Job: keep a swinging suspension arm at its distance from a fixed collar, both on one 12.66 mm steel axle.

The collar is stainless, 25.4 mm across, with its bore chamfered to 14.3 mm, and doesn't turn. Facing it is the flange of the arm's sintered bronze bush, also 25.4 mm across. Measured from the collar's face, the flange lies at 10.85 mm when the arm is in the middle of its end play. Of the 0.2 mm total play, 0.1 mm belongs here.

The arm swings slowly, up to 25° each way. When the vehicle slides sideways with its payload, the arm presses inward with up to 168 N. Nobody will grease this place, and grit gets to it.

Two go into each vehicle, so 200 are needed a year.

Slow swinging without grease suits acetal, which slides dry on bronze and steel and doesn't mark either. It is a simple ring, turned and parted from rod; 200 a year wouldn't repay a mould.

The length follows from the gap: 10.85 − 0.1 = 10.75 mm. The bore is 13 mm, 0.34 mm over the axle, so the ring floats and never carries the arm's weight.

Its outside is 19 mm, well inside both 25.4 mm faces, so its outer edge is always backed. With 0.4 mm chamfers on the outer edges, it touches the collar from 14.3 to 18.2 mm, or 100 mm². The sideways push gives 168 / 100 = 1.7 MPa, which is light for acetal.

The part in CadQuery (millimetres):

```python
"""Thrust spacer."""

import cadquery as cq

ROCKER_Y = 105  # middle plane to the middle of each rocker
TUBE = 31.75
BREAK = 0.4  # edge break on turned pieces
BUSH_FLANGE_T = 3.175
WASHER_BORE = 13
END_PLAY = 0.2
COLLAR_L = 11.1
BLOCK_Y = 54
BLOCK_L = 20
INNER_SPACER_D = 19
INNER_SPACER_L = ROCKER_Y - TUBE / 2 - BUSH_FLANGE_T - END_PLAY / 2 - COLLAR_L - BLOCK_Y - BLOCK_L / 2
outside = INNER_SPACER_D
bore = WASHER_BORE
length = INNER_SPACER_L
edge = BREAK

ring = (
    cq.Workplane("XY")
    .circle(outside / 2)
    .extrude(length)
    .edges("%CIRCLE")
    .chamfer(edge)
    .faces(">Z")
    .workplane()
    .hole(bore)
)

result = ring
```
